- Covers the belt drive at the left end of a cleaning robot's brush. It is the robot's outermost point, so it hits door frames.
- Datum: the end plate's outer face and the roller's axis.
- End plate: two 30 mm radii joined by straight sides, the second centre 145 mm behind the roller's axis.
- M5 threads in the plate, 10 mm deep, at 32.5 and 112.5 mm along that line.
- Two M5 button heads, 9.5 mm across, stand 2.75 mm out of the plate at 104 mm along that line, 10 mm to either side of it.
- Two pulleys, flanges 46 mm across up to 22 mm out; hubs and shafts reach 29 mm. When the belt is tensioned, the roller's pulley may shift up to 1 mm either way along that line and up to 2 mm above it.
- Room: up to 45 mm out from the plate.
- At work the roller's end hangs 28 degrees down. Spray, sun, grit.
- 300 a year.

A deep cup with round ends can't be folded from sheet without welding and dressing the whole rim. Moulded, it comes out finished, and ASA stands up to sun and knocks. That is worth a simple two-plate tool even at 300 a year.

The outer walls are 2.5 mm with 1 degree of draft inside and out. The cover stands 33 mm high, 1.5 mm over the shaft ends, and lies 0.5 mm inside the plate's edge so that the metal takes the first scrape. The outer corner is rounded by 3.5 mm.

The screws sit at the bottom of two wells between the belt's runs. M5 x 10 screws on a 3 mm floor then reach 7 mm into the plate, and no head stands out. The wells clear the pulley flanges by 2 mm, and by 1 mm with the roller's pulley fully shifted.

At 28 degrees the rim's lowest point is at the roller's end. An 8 x 2 mm notch there lets water out.

The model, in CadQuery:

```python
"""Belt cover."""

from math import cos, radians, sin, tan
import cadquery as cq

CLEAR = {3: 3.4, 4: 4.5, 5: 5.5, 6: 6.6, 10: 10.5}  # clearance holes, ISO 273
HEAD_TILT = 28
MOTOR_U = 145
CASE_R = 30
COVER_H, COVER_WALL, COVER_HOLE_US, WELL_D = 33, 2.5, (32.5, 112.5), 10


def case_outline(r):
    k = r * sin(radians(45))
    return (
        cq.Workplane("XY")
        .moveTo(-r, 0)
        .threePointArc((-k, -k), (0, -r))
        .lineTo(MOTOR_U, -r)
        .threePointArc((MOTOR_U + k, -k), (MOTOR_U + r, 0))
        .threePointArc((MOTOR_U + k, k), (MOTOR_U, r))
        .lineTo(0, r)
        .threePointArc((-k, k), (-r, 0))
        .close()
    )


COVER_TAPS = [(u, 0) for u in COVER_HOLE_US]
WELL_FLOOR, DRAFT, DRAIN = 3, 1, (8, 2)
COVER_R = CASE_R - 0.5


def cover_body(wall):
    """The cover's outside, or with wall its inside; both are drafted."""
    top, d = COVER_H - wall, WELL_D + 1.6 * wall
    body = (
        case_outline(COVER_R - wall)
        .extrude(top, taper=DRAFT)
        .faces(">Z")
        .edges()
        .fillet(3.5 - wall)
    )
    mouth = d / 2 + top * tan(radians(DRAFT))
    if wall:
        # the well's wall flares into the ceiling with radius 1
        flare = tan(radians(45 - DRAFT / 2))
        well = (
            cq.Workplane("XZ")
            .lineTo(d / 2, 0)
            .lineTo(mouth - flare * sin(radians(DRAFT)), top - flare * cos(radians(DRAFT)))
            .tangentArcPoint((mouth + flare, top), relative=False)
            .lineTo(0, top)
            .close()
            .revolve(360, (0, 0, 0), (0, 1, 0))
        )
    else:
        well = (
            cq.Workplane("XZ")
            .polyline([(0, WELL_FLOOR), (d / 2, WELL_FLOOR), (mouth, top), (0, top)])
            .close()
            .revolve(360, (0, 0, 0), (0, 1, 0))
            .faces("<Z")
            .edges()
            .fillet(0.6)
        )
    for u, v in COVER_TAPS:
        body = body.cut(well.translate((u, v, 0)))
    return body


def drain():
    """A notch at the rim's lowest point."""
    return (
        cq.Workplane("XY")
        .center(0, -COVER_R)
        .rect(DRAIN[0], 4 * COVER_WALL)
        .extrude(DRAIN[1], taper=5)
        .rotate((0, 0, 0), (0, 0, 1), -HEAD_TILT)
    )


holes = cq.Workplane("XY").pushPoints(COVER_TAPS).circle(CLEAR[5] / 2).extrude(COVER_H)

result = cover_body(0).cut(cover_body(COVER_WALL)).cut(holes).cut(drain())
```
